Each driven finger of an orthosis glove carries three tendon eyelets. I need the small holder that ties one eyelet to the finger's band: 120 a year.

Measure from the finger's axis. The band is cloth, 6 mm wide, and its outer surface has a radius of 11.4 mm. The eyelet is ceramic: shank 2 mm in diameter, 6 mm long in all, with a flange 3 mm across and 1 mm thick at one end. Its axis runs along the finger, 12.4 mm out on the palm side, so the shank rests on the band, with the flange just past the band's edge.

A blocked finger pushes the flange against the holder with 22 N along the finger. In a fist the line pulls the eyelet off the finger with up to 30 N. The holder must be fixed to band and glove by hand, with nothing hard inside the glove. A soft cushion, 9 mm wide, is cast over it afterwards; stay within 15 mm of the axis.

The eyelet already rests on the band, so the holder only has to bridge it and hold it down. It is a small saddle, sewn on through band and glove. Sintered PA12 is tough enough for the stitches, and is printed by the batch without a mould.

Its underside follows the 11.4 mm band. A 2.1 mm seat, open toward the band, takes the shank with 0.1 mm for glue, and 0.9 mm of nylon closes over it. The crown then reaches 14.35 mm from the axis, below the limit. Sintering can miss by 0.2 mm, more than the play for glue, so a 2.1 mm drill is run through each seat by hand before the eyelet goes in.

The saddle is 4.5 mm long, and the flange bears on its end over about 2.5 mm². At 22 N that is 9 MPa, which PA12 carries easily.

The 30 N lift pushes the shank against the roof. As a beam between stitch holes 7 mm apart, the roof alone, 0.9 mm thick and 4.5 mm long, would take 30 × 7 / 4 = 53 N mm, or about 86 MPa, and sintered PA12 breaks near 48 MPa. It holds because the glued shank fills the seat and keeps its walls from closing. The roof is then mainly pulled, with about 26 N over 4 mm², or 6.5 MPa. So the glue must fill the seat on both sides of the shank.

A width of 12 mm leaves room for a 1.5 mm stitch hole on each side, 7 mm apart, with about 1.7 mm of nylon to either side of each. More stitches go round the edges. The rounded crown lets the cushion flow over it.

CAD program (build123d, mm):

```python
"""Ring saddle. Bridges the eyelet, whose flange bears on its end. Stitches through its holes and round its edges tie it to band and glove."""

from build123d import *

GLUE_PLAY = 0.1
FINGER_R = 11
RING_W = 9
RING_R = 13
RING_STRETCH = 0.2
BAND_T = 0.6
BAND_R = FINGER_R - RING_STRETCH
EYELET_D = 2
EYELET_FLANGE_T = 1
EYELET_SEAT_D, EYELET_ROOF, STITCH_HOLE_D = EYELET_D + GLUE_PLAY, 0.9, 1.5
TENDON_R = BAND_R + BAND_T + EYELET_D / 2
SADDLE_W, SADDLE_L, SADDLE_CROWN_R, SADDLE_STITCH_PITCH = 12, 4.5, 7, 7
SADDLE_AT = EYELET_FLANGE_T - RING_W / 2  # saddle and band begin behind the flange, which is flush with one edge of the cushion; z = 0 is the cushion's middle


def tunnel(d, start, end):
    """The room for something round that lies along z, open toward -y."""
    with BuildPart() as room:
        with BuildSketch(Plane.XY.offset(start)):
            SlotCenterPoint((0, -d / 2), (0, 0), d)
        extrude(amount=end - start)
    return room.part


def saddle_body():
    with BuildPart() as body:
        with BuildSketch(Plane.XY.offset(SADDLE_AT)):
            with Locations((0, TENDON_R + EYELET_SEAT_D / 2 + EYELET_ROOF - SADDLE_CROWN_R)):
                Circle(SADDLE_CROWN_R)
            with Locations((0, TENDON_R)):
                Rectangle(SADDLE_W, SADDLE_W, mode=Mode.INTERSECT)
            Circle(BAND_R + BAND_T, mode=Mode.SUBTRACT)
        extrude(amount=SADDLE_L)
    return body.part


blank, seat = saddle_body(), tunnel(EYELET_SEAT_D, 0, SADDLE_L)
with BuildPart() as saddle:
    add(blank)
    with Locations((0, TENDON_R, SADDLE_AT)):
        add(seat, mode=Mode.SUBTRACT)
    with Locations(Plane.XZ.shift_origin((0, 0, SADDLE_AT + SADDLE_L / 2))):
        with GridLocations(SADDLE_STITCH_PITCH, 0, 2, 1):
            Cylinder(STITCH_HOLE_D / 2, 4 * RING_R, mode=Mode.SUBTRACT)

result = saddle.part
```
